The frame joins all parts of a 37 g indoor racing drone that hits walls at 5 m/s; 2,000 a year are needed, within 110 mm square. From its centre at floor level, four motors sit at x and y ±26.5 mm, faces at z 3.6, each with three M1.4 threads for 3 mm long screws on a 6.6 mm circle, 0.31 N of thrust and a 40 mm propeller at z 11.8 to 16.8 that must be ringed. A circuit board rides at z 13.3 on grommets of 2 mm bore, 18 mm out on both axes, with the canopy's feet, 1 mm thick, clamped above them at z 16.6 by 1.2 x 6 mm self-tapping screws; a battery 15.6 mm wide and 6 thick slides in from behind at z 1.4, held without tools, until its cap, 0.5 mm proud all round, reaches y 23, and with it out a 10.6 x 8.5 mm plug turned 45° must pass the floor. The board's two supply leads, 1.6 mm thick, run out behind above the battery and must be held there.

Wall hits govern here, because thrust, shared by the struts, stresses them below 1 MPa. I choose polypropylene, which is light and bends before it breaks, moulded between two mould halves without slides, with 0.6° of draft on struts, bridges and cradle walls.

Each propeller gets a band from z 11.5 to 17.1, its bore flaring from 42 to 44 mm, so the tips clear by about 1.3 mm. Six struts, 0.9 to 1.1 mm wide, carry each motor seat; three would leave the band's spans twice as long. Screw heads are sunk to z 2, with feet around them. The grommet posts stand on webs between the ducts, each with a pilot hole for the canopy's screw that widens from 0.9 to 1 mm at the top.

Two floor bars, 1.15 mm thick, stand 0.45 mm into the battery's space and press it against rails and roof bars. These never overlap the floor bars from above, so the halves can draw. The floor bars are 14.4 mm apart, for a turned plug that takes 13.5. Two fingers stop the battery's cap at y 23, and the 3 mm gap between them pinches the two supply leads, which take 3.2 mm side by side.

CAD program (CadQuery, mm):

```python
"""Frame."""

import math
import cadquery as cq

MOTOR_AT = 26.5
STRUT_TURN = 16
ROTORS = {
    "front left": (1, -1, 180 - STRUT_TURN),
    "rear left": (1, 1, 180 + STRUT_TURN),
    "rear right": (-1, 1, -STRUT_TURN),
    "front right": (-1, -1, STRUT_TURN),
}
DRAFT = 0.6
DUCT_LOW, DUCT_TOP = 11.5, 17.1
DUCT_R, DUCT_WAIST_R, DUCT_BORE_R, DUCT_MOUTH_R = 22.7, 21.9, 21, 22
INNER_SPAN = 134  # between its two bridges a duct's outside stands upright
STRUTS, STRUT_W, STRUT_FLAT_R, STRUT_ELBOW_R, STRUT_ROOT, STRUT_ROUND = 6, 1.2, 6, 22.55, 1.3, 0.3
SEAT_LOW, SEAT_TOP, SEAT_R, SEAT_LOBE_R, SEAT_HOLE_D, SEAT_BLEND = 1.7, 3.6, 4, 2.1, 3.2, 1.2
HEAD_FACE = 2  # the screw heads are sunk, so that 1.4 mm of thread is in the motor
MOTOR_PCD = 6.6
MOTOR_SCREW_D = 1.4
MOTOR_HEAD_D = 2.5
EAR_TURN = 60
BRIDGE_AT, BRIDGE_R, BRIDGE_T, BRIDGE_SPAN, BLEND_R = 33.9, 10.2, 1.2, 112, 1.5
BOARD_PITCH = 25.5  # whoop board pattern 25.5 x 25.5
POST_AT = BOARD_PITCH / math.sqrt(2)
POST_D, POST_TOP, PILOT_D = 2, 16.6, 0.9  # for the 2 mm bore of an M2 grommet; the canopy's feet are clamped on the posts
WEB_LOW, WEB_TOP, WEB_FROM, WEB_TO, KERB_T, KERB_TOP = 10.8, 12, 17.5, 21.7, 0.8, 13.1
CELL_L = 60
CELL_W = 15.6
CELL_T = 6
CELL_R = 1.2
CELL_NOSE = -28.5
CELL_LOW = 1.4
CAP_L = 8.5
CRADLE_T, CRADLE_HALF, CRADLE_REACH, CELL_PLAY = 0.9, 10.2, 15.5, 0.35
NOTCH_LOW, NOTCH_HALF, NOTCH_TOP, NOTCH_TOP_HALF = 4.3, 2.8, 9, 3.8
CRADLE_IN, ROOF = CELL_W / 2 + CELL_PLAY, CELL_LOW + CELL_T
BAR_T, BAR_W, BAR_GRIP, BAR_LIP, BAR_LAND = 1.15, 3, 0.45, 0.65, 0.5
RAIL_IN, RAIL_HALF, ROOF_T, ROOF_FROM, ROOF_TO, RAMP_L, RAMP_H = 5.2, 5.6, 1, 10.6, 14, 2, 0.8
ROOF_PARTING = ROOF + (RAMP_H + ROOF_T) / 2
STOP_AT, STOP_T, STOP_GAP = CELL_NOSE + CELL_L - CAP_L, 1.4, 3
GROMMET_D = 4.6


def lean(height):
    """What a drafted wall gives way over that height."""
    return height * math.tan(math.radians(DRAFT))


def ears(low=0):
    """A workplane at that height with the motor's three screws as its points."""
    return cq.Workplane("XY", origin=(0, 0, low)).polarArray(MOTOR_PCD / 2, EAR_TURN, 360, 3)


def turns(count):
    """Evenly spaced turns about z."""
    return [cq.Location((0, 0, 0), (0, 0, 1), 360 / count * k) for k in range(count)]


def placed(body, places):
    """Copies of a body at those places."""
    return cq.Workplane(obj=cq.Compound.makeCompound([body.val().moved(place) for place in places]))


def turned(*points, arc=360):
    """A body of revolution about z through (r, z) points."""
    return cq.Workplane("XZ").polyline(points).close().revolve(arc, (0, 0, 0), (0, 1, 0))


def strut():
    """One strut, from the seat out and up to its rib on the duct."""
    run, rise = DUCT_BORE_R + 0.2 - STRUT_FLAT_R, DUCT_LOW - SEAT_TOP
    radius, half_turn = (run**2 + rise**2) / (2 * rise), math.atan2(rise, run)
    half = [(STRUT_W / 2 - lean(DUCT_TOP), 0), (STRUT_W / 2, DUCT_TOP)]
    section = cq.Workplane("YZ").polyline(half + [(-y, z) for y, z in half[::-1]]).close().extrude(2 * DUCT_R)
    part = (
        cq.Workplane("XZ", origin=(0, STRUT_W, 0))
        .moveTo(SEAT_R - 1, SEAT_LOW)
        .lineTo(STRUT_FLAT_R, SEAT_LOW)
        .tangentArcPoint((STRUT_ELBOW_R - 0.7, DUCT_LOW - 2.3), relative=False)
        .tangentArcPoint((STRUT_ELBOW_R, DUCT_LOW - 0.6), relative=False)
        .lineTo(STRUT_ELBOW_R + lean(6), DUCT_TOP - 0.3)
        .lineTo(DUCT_MOUTH_R + 0.2, DUCT_TOP - 0.3)
        .lineTo(DUCT_BORE_R + 0.2, DUCT_LOW)
        .threePointArc(
            (STRUT_FLAT_R + radius * math.sin(half_turn), SEAT_TOP + radius * (1 - math.cos(half_turn))),
            (STRUT_FLAT_R, SEAT_TOP),
        )
        .lineTo(SEAT_R - 1, SEAT_TOP)
        .close()
        .extrude(2 * STRUT_W)
        .intersect(section)
    )
    # The underside is rounded, from the seat round the elbow and up the rib
    return (
        part.faces()
        .filter(lambda face: abs(face.normalAt().y) < 0.5 and face.normalAt().x - face.normalAt().z > 0.9)
        .edges()
        .filter(lambda edge: abs(edge.Center().y) > 0.1)
        .fillet(STRUT_ROUND)
    )


def root(half, depth):
    """The flare with which a strut or a leg runs into the duct's lower edge."""
    near = depth * (1 - math.sqrt(0.5))
    ring = turned((DUCT_BORE_R, 0), (DUCT_WAIST_R, 0), (DUCT_WAIST_R, DUCT_LOW), (DUCT_BORE_R, DUCT_LOW))
    return (
        cq.Workplane("YZ")
        .moveTo(half + depth, DUCT_LOW)
        .threePointArc((half + near, DUCT_LOW - near), (half, DUCT_LOW - depth))
        .lineTo(-half, DUCT_LOW - depth)
        .threePointArc((-half - near, DUCT_LOW - near), (-half - depth, DUCT_LOW))
        .close()
        .extrude(2 * DUCT_R)
        .intersect(ring)
    )


def seat():
    """The motor's seat, with blends from strut to strut."""
    height = SEAT_TOP - SEAT_LOW
    base = cq.Workplane("XY", origin=(0, 0, SEAT_LOW))
    arm = base.box(2 * STRUT_FLAT_R, STRUT_W - 0.5, height, centered=(False, True, False))
    rim = cq.Workplane("XY", origin=(0, 0, SEAT_LOW)).circle(STRUT_FLAT_R - 0.1).extrude(height)
    return (
        cq.Workplane("XY", origin=(0, 0, SEAT_LOW))
        .circle(SEAT_R)
        .extrude(height)
        .union(ears(SEAT_LOW).circle(SEAT_LOBE_R).extrude(height))
        .union(placed(arm, turns(STRUTS)))
        .faces(">Z")
        .wires()
        .toPending()
        .offset2D(SEAT_BLEND)
        .offset2D(-SEAT_BLEND)
        .extrude(-height, combine=False)
        .intersect(rim)
    )


def duct():
    """One duct with its struts and motor seat; +x is the way of the motor's lead."""
    # Feet, which guard the screw heads
    feet = (
        ears()
        .circle(SEAT_LOBE_R)
        .extrude(SEAT_LOW)
        .cut(ears().circle(MOTOR_HEAD_D / 2 + 0.1).extrude(SEAT_LOW))
        .cut(cq.Workplane("XY").circle(SEAT_R + 0.1).extrude(SEAT_LOW))
    )
    return (
        turned((DUCT_BORE_R, DUCT_LOW), (DUCT_WAIST_R, DUCT_LOW), (DUCT_R, DUCT_TOP), (DUCT_MOUTH_R, DUCT_TOP))
        .union(placed(strut(), turns(STRUTS)))
        .union(placed(root(STRUT_W / 2 - 0.15, STRUT_ROOT), turns(STRUTS)))
        .union(seat())
        .union(feet)
        .cut(cq.Workplane("XY").circle(SEAT_HOLE_D / 2).extrude(SEAT_TOP))
        .cut(ears().circle(MOTOR_SCREW_D / 2 + 0.05).extrude(SEAT_TOP))
        .cut(ears().circle(MOTOR_HEAD_D / 2 + 0.1).extrude(HEAD_FACE))
    )


def blend():
    """The rounds in the two corners where the rear bridge meets the left and the right duct."""
    motor, bridge, give = cq.Vector(MOTOR_AT, MOTOR_AT), cq.Vector(0, BRIDGE_AT + BRIDGE_R), lean(DUCT_TOP - DUCT_LOW)

    def outside_both(gap):
        way = bridge - motor
        a, b, c = way.Length, BRIDGE_R + BRIDGE_T + gap, DUCT_R + 0.05 + gap
        turn = math.atan2(way.y, way.x) + math.acos((a**2 + c**2 - b**2) / (2 * a * c))
        return motor + cq.Vector(math.cos(turn), math.sin(turn)) * c

    centre = outside_both(BLEND_R - 0.03)
    ends = [centre + (other - centre).normalized() * (BLEND_R + 0.2) for other in (motor, bridge)]
    corners = [(p.x, p.y) for p in (centre, ends[0], outside_both(-0.3), ends[1])]
    cone = cq.Solid.makeCone(BLEND_R - give, BLEND_R, DUCT_TOP - DUCT_LOW, cq.Vector(centre.x, centre.y, DUCT_LOW))
    return (
        cq.Workplane("XY", origin=(0, 0, DUCT_LOW))
        .polyline(corners)
        .close()
        .extrude(DUCT_TOP - DUCT_LOW)
        .cut(cq.Workplane(obj=cone))
        .mirror("YZ", union=True)
    )


def link():
    """What lies between the two rear ducts: the curved bridge, the web with its kerb and post, and one upright wall."""
    give = lean(DUCT_TOP - DUCT_LOW)
    bridge = (
        turned((BRIDGE_R + give, DUCT_LOW), (BRIDGE_R + BRIDGE_T + give, DUCT_LOW),
               (BRIDGE_R + BRIDGE_T, DUCT_TOP), (BRIDGE_R, DUCT_TOP), arc=BRIDGE_SPAN)
        .rotate((0, 0, 0), (0, 0, 1), -90 - BRIDGE_SPAN / 2)
        .translate((0, BRIDGE_AT + BRIDGE_R, 0))
    )
    wall = (
        turned((DUCT_WAIST_R - 0.4, DUCT_LOW), (DUCT_R + give + 0.05, DUCT_LOW),
               (DUCT_R + 0.05, DUCT_TOP), (DUCT_R - 0.4, DUCT_TOP), arc=INNER_SPAN)
        .rotate((0, 0, 0), (0, 0, 1), 225 - INNER_SPAN / 2)
        .translate((MOTOR_AT, MOTOR_AT, 0))
    )
    web = (
        cq.Workplane("YZ", origin=(-7, 0, 0))
        .polyline([(WEB_FROM + 0.1, WEB_LOW), (WEB_TO - 0.1, WEB_LOW), (WEB_TO, DUCT_LOW), (WEB_TO - 0.05, KERB_TOP), (WEB_TO - KERB_T, KERB_TOP),
                   (WEB_TO - KERB_T - 0.05, WEB_TOP), (WEB_FROM + 0.1, WEB_TOP), (WEB_FROM, DUCT_LOW)])
        .close()
        .extrude(14)
    )
    pad, tip = GROMMET_D / 2, POST_D / 2 - lean(POST_TOP - WEB_TOP)
    post = turned((0, WEB_LOW), (pad - 0.1, WEB_LOW), (pad, DUCT_LOW), (pad - 0.1, WEB_TOP), (POST_D / 2, WEB_TOP),
                  (tip, POST_TOP - 0.3), (tip - 0.08, POST_TOP), (0, POST_TOP))
    mouth = PILOT_D / 2 + lean(POST_TOP - DUCT_LOW)
    pilot = turned((0, 0), (PILOT_D / 2, 0), (PILOT_D / 2, DUCT_LOW), (mouth, POST_TOP), (0, POST_TOP))
    room = turned((0, 0), (DUCT_WAIST_R - 0.2, 0), (DUCT_WAIST_R - 0.2, DUCT_LOW), (DUCT_R - 0.3, DUCT_TOP), (0, DUCT_TOP))
    return (
        bridge.union(web)
        .union(post.translate((0, POST_AT, 0)))
        .cut(pilot.translate((0, POST_AT, 0)))
        .cut(room.translate((MOTOR_AT, MOTOR_AT, 0)))
        .cut(room.translate((-MOTOR_AT, MOTOR_AT, 0)))
        .union(wall)
    )


def across_cradle(half, low, high, start, end):
    """A body from start to end along y, of that half width at the floor, which widens upward with the draft."""
    return (
        cq.Workplane("XZ", origin=(0, end, 0))
        .polyline([(half + lean(low), low), (half + lean(high), high), (-half - lean(high), high), (-half - lean(low), low)])
        .close()
        .extrude(end - start)
    )


def bar_loft(section):
    """A body across the cradle's floor; its section (y, z) depends on the rise, which is nothing at the walls and most in the middle."""
    crest, steps = CELL_LOW + BAR_GRIP - BAR_T, 8
    stations = [((CRADLE_IN + 0.3) * k / steps, crest * math.cos(math.pi / 2 * k / steps) ** 2) for k in range(-steps, steps + 1)]
    wires = [cq.Wire.makePolygon([cq.Vector(x, y, z) for y, z in section(rise)], close=True) for x, rise in stations]
    return cq.Workplane(obj=cq.Solid.makeLoft(wires))


def floor_bar():
    """A floor bar with its front edge on the x axis. It rises from a thin rear lip, which leads the cell in, to its crest."""
    return bar_loft(lambda rise: [(0, rise), (BAR_LAND, rise), (BAR_W - BAR_LAND, 0), (BAR_W, 0),
                                  (BAR_W, BAR_LIP), (BAR_W - BAR_LAND, BAR_T), (BAR_LAND, rise + BAR_T), (0, rise + BAR_T)])


def ski(front, rear, start, end):
    """A rail or roof bar from start to end along x, whose rear end turns up as a lead-in."""
    under = [(front, ROOF), (rear - RAMP_L, ROOF), (rear, ROOF + RAMP_H)]
    return (
        cq.Workplane("YZ", origin=(start, 0, 0))
        .polyline(under + [(y, z + ROOF_T) for y, z in under[::-1]])
        .close()
        .extrude(end - start)
    )


def notches():
    """The notch in each wall of the cradle."""
    top = 2 * NOTCH_TOP_HALF - NOTCH_HALF, 2 * NOTCH_TOP - NOTCH_LOW
    return (
        cq.Workplane("YZ", origin=(CRADLE_IN, 0, 0))
        .polyline([(NOTCH_HALF, NOTCH_LOW), top, (-top[0], top[1]), (-NOTCH_HALF, NOTCH_LOW)])
        .close()
        .extrude(2 * CRADLE_T)
        .edges("|X")
        .edges("<Z")
        .fillet(1.5)
        .mirror("YZ", union=True)
    )


def cradle():
    """The battery's cradle: two notched walls on four legs, two sprung bars under the cell, and two rails and two bars over it."""
    reach = CRADLE_IN + CRADLE_T / 2
    roof = (
        ski(ROOF_FROM, ROOF_TO, -reach, reach)
        .union(ski(-ROOF_TO, -ROOF_FROM, -reach, reach))
        .cut(cq.Workplane("XY").rarray(2 * MOTOR_AT, 2 * MOTOR_AT, 2, 2).circle(DUCT_R + 0.15).extrude(DUCT_LOW))
    )
    side = [(CRADLE_HALF - 0.1, 0), (CRADLE_HALF, BAR_T), (CRADLE_REACH - 1.5, ROOF), (CRADLE_REACH, DUCT_LOW), (CRADLE_HALF, DUCT_LOW), (NOTCH_TOP_HALF, NOTCH_TOP)]
    outline = (
        cq.Workplane("YZ", origin=(-CELL_W, 0, 0))
        .polyline(side + [(-y, z) for y, z in side[::-1]])
        .close()
        .extrude(2 * CELL_W)
    )
    part = across_cradle(CRADLE_IN + CRADLE_T, 0, DUCT_LOW, -CRADLE_REACH, CRADLE_REACH).intersect(outline)
    # The cell's room opens upward over floor bars and roof, and downward under the roof
    for low, start, end in ((0, -CRADLE_HALF, BAR_W - CRADLE_HALF), (0, CRADLE_HALF - BAR_W, CRADLE_HALF), (ROOF_PARTING, RAMP_L - ROOF_TO, ROOF_TO - RAMP_L)):
        part = part.cut(across_cradle(CRADLE_IN, low, DUCT_LOW, start, end))
    wide = CRADLE_IN + lean(DUCT_LOW)
    for start, end in ((-CRADLE_REACH, -CRADLE_HALF), (BAR_W - CRADLE_HALF, CRADLE_HALF - BAR_W), (CRADLE_HALF, CRADLE_REACH)):
        part = part.cut(
            cq.Workplane("XZ", origin=(0, end, 0))
            .polyline([(-wide, 0), (wide, 0), (CRADLE_IN, DUCT_LOW), (-CRADLE_IN, DUCT_LOW)])
            .close()
            .extrude(end - start)
        )
    bar = floor_bar()
    rail = ski(-RAIL_HALF, RAIL_HALF, RAIL_IN, reach)
    return (
        part.union(bar.translate((0, -CRADLE_HALF, 0)))
        .union(bar.translate((0, CRADLE_HALF - BAR_W, 0)))
        .union(roof)
        .union(rail)
        .union(rail.mirror("YZ"))
        .cut(notches())
    )


def stop():
    """The two fingers that hang from the rear web."""
    give = lean(DUCT_LOW - ROOF)
    low_start, top_start = WEB_TO - 0.3, WEB_TO - 2
    return (
        cq.Workplane("XY", origin=(0, 0, ROOF))
        .moveTo(STOP_GAP / 2, low_start)
        .rect(STOP_T, STOP_AT - give - low_start, centered=False)
        .workplane(offset=DUCT_LOW - ROOF)
        .moveTo(STOP_GAP / 2 - give, top_start)
        .rect(STOP_T + 2 * give, STOP_AT - top_start, centered=False)
        .loft()
        .mirror("YZ", union=True)
    )


def make_frame():
    leg = math.degrees(math.atan2(MOTOR_AT - CRADLE_REACH + 1.5, MOTOR_AT - CRADLE_IN - CRADLE_T / 2))
    motors = [cq.Location((x * MOTOR_AT, y * MOTOR_AT, 0), (0, 0, 1), lead) for x, y, lead in ROTORS.values()]
    legs = [cq.Location((x * MOTOR_AT, y * MOTOR_AT, 0), (0, 0, 1), 90 + x * 90 + x * y * leg) for x, y, _ in ROTORS.values()]
    frame = (
        placed(duct(), motors)
        .union(placed(link(), turns(4)))
        .union(placed(blend(), turns(4)))
        .union(cradle())
        .union(stop())
        .union(placed(root(1.2, 2), legs))
    )
    # The cell's way under the inner struts
    way = cq.Workplane("XY").box(2 * CRADLE_IN, 10, CELL_T).edges("|Y").fillet(CELL_R)
    for end in (1, -1):
        frame = frame.cut(way.translate((0, -end * (CRADLE_REACH + 1 + 5), ROOF - CELL_T / 2)))
    return frame


result = make_frame()
```
